A laser scanner in a robot's base looks out over the rim of an ABS band, and the front half of that band needs a lid at rim height, 115 mm above the floor, to hide the drives. Inside, the rim is 518 mm wide, reaches 252 mm ahead of the robot's centre and ends at a seam 40 mm ahead of it. Two drive wheels, 185 to 215 mm to each side, come up to 110 mm, and nothing may rise above the rim into the scanner's view. Band and lid slide on together from the front, past two 16 mm posts 100 mm to each side and 176 mm ahead, the scanner between them, and the cables; the lid carries no load, and 60 are needed a year.

Only 5 mm lies between wheel tops and rim, so the lid is flat 3 mm sheet, flush with the rim and 2 mm above the wheels. ABS bonds well to the ABS band and can be painted with it. A flat outline needs no tool of its own, so it is cut on a router; a laser would melt the edge and drive poisonous fumes out of the ABS.

It has to slide past the posts, which makes it a U, open toward the rear. The opening is 263.5 mm wide and passes the posts with 24 mm to spare on each side. It ends 192 mm ahead of the centre, 8 mm in front of the posts. That leaves a front bar about 60 mm deep and arms up to 127 mm wide over the wheels.

The outer edge is 0.15 mm smaller than the band's rim all round for adhesive, and the arms stop 0.3 mm short of the seam. The band leans in toward its rim and the lid's edge is cut square, so the gap opens to nearly 1 mm at the underside: it takes a gap-filling adhesive, not a solvent.

The model, in build123d:

```python
"""Slot floor front, the lid. x and y run from the robot's centre, -y ahead; z = 0 is the lid's underside, 112 mm above the floor, while the heights in BAND count from the floor."""

import math
from bisect import bisect
from functools import cache
from build123d import *

BAND = (
    (23, 262, -255, -40, 254, 3.4, 2.2),
    (46, 268, -261, -40, 260, 3.4, 2.2),
    (69, 270, -263, -40, 262, 3.4, 2.2),
    (92, 268, -261, -40, 260, 3.4, 2.2),
    (115, 262, -255, -40, 254, 3.4, 2.2),
)
FORMED_WALL = 3
DRAFT = 1.5  # the sides lean in from the widest line
SEAM = 0.3  # each half of a shell stops so far short of the parting
BOND = 0.15  # glue line
POSTS, POST_D = [(x, y) for x in (-100, 100) for y in (-176, 79)], 15.875
SCANNER_Y = -168
SCANNER_D = 36


@cache
def along(rows, z):
    """The row at z, on smooth curves through the given rows that never overshoot them; straight on past the ends."""
    rates = [[(v - u) / (b[0] - a[0]) for u, v in zip(a, b)] for a, b in zip(rows, rows[1:])]
    slopes = [rates[0], *([2 * p * q / (p + q) if p * q > 0 else 0 for p, q in zip(a, b)] for a, b in zip(rates, rates[1:])), rates[-1]]
    if not rows[0][0] < z < rows[-1][0]:
        k = 0 if z <= rows[0][0] else -1
        return [v + s * (z - rows[k][0]) for v, s in zip(rows[k], slopes[k])]
    k = bisect([row[0] for row in rows], z) - 1
    h = rows[k + 1][0] - rows[k][0]
    t = (z - rows[k][0]) / h
    return [(1 - t) ** 2 * ((1 + 2 * t) * a + t * h * p) + t * t * ((3 - 2 * t) * b + (t - 1) * h * q)
            for a, b, p, q in zip(rows[k], rows[k + 1], slopes[k], slopes[k + 1])]


def fluted(u, fullness, flute):
    return max(1 - abs(u) ** fullness, 0) ** (1 / fullness) * (1 - flute / 100 * (1 - u * u) ** 3)


@cache
def crest(fullness, flute):
    return max(fluted(k / 100, fullness, flute) for k in range(90))


def outer_point(rows, z, angle):
    _, half, front, mid, back, full_front, full_back, flute_front, flute_back, x = (*along(rows, z), 0, 0, 0)[:10]
    c, s = math.cos(math.radians(angle)), math.sin(math.radians(angle))
    edge, fullness, flute = (back, full_back, flute_back) if s > 0 else (front, full_front, flute_front)
    u = c / (abs(c) ** fullness + abs(s) ** fullness) ** (1 / fullness)
    depth = (edge - mid) * fluted(u, fullness, flute) / crest(fullness, flute)
    return Vector(x + (half - math.tan(math.radians(DRAFT)) * abs(depth)) * u, mid + depth, z)


def skin_point(rows, z, angle, inset=0):
    """The point at height z that lies inset under the skin, square to it. Angle 0 is the left side, 90 the back."""
    level, point = z, outer_point(rows, z, angle)
    for _ in range(3 if inset else 0):
        around = outer_point(rows, level, angle + 0.5) - outer_point(rows, level, angle - 0.5)
        normal = around.cross(outer_point(rows, level + 1, angle) - outer_point(rows, level - 1, angle)).normalized()
        point = outer_point(rows, level, angle) - normal * inset
        level = round(z + normal.Z * inset, 2)
    return Vector(point.X, point.Y, z)


def arcs(points, plane=Plane.XY):
    """A closed outline of arcs, each through three points."""
    with BuildSketch(plane) as outline:
        with BuildLine():
            for k in range(0, len(points), 2):
                ThreePointArc(points[k], points[k + 1], points[(k + 2) % len(points)])
        make_face()
    return outline.sketch


def plan(rows, z, inset):
    """The outline of a plate that fits inside a skin."""
    return arcs([tuple(skin_point(rows, z, 5 * k, inset))[:2] for k in range(72)])


side = -1

front, back = SCANNER_Y - SCANNER_D / 2 - 6, POSTS[1][1] + POST_D
with BuildPart() as floor:
    with BuildSketch():
        add(plan(BAND, BAND[-1][0], FORMED_WALL + BOND))
        with Locations((0, (front + back) / 2)):
            RectangleRounded(2 * (POSTS[2][0] + 2 * POST_D), back - front, 12, mode=Mode.SUBTRACT)
    extrude(amount=FORMED_WALL, dir=(0, 0, 1))
    split(bisect_by=Plane((0, BAND[0][3] + side * SEAM, 0), z_dir=(0, side, 0)))

result = floor.part
```
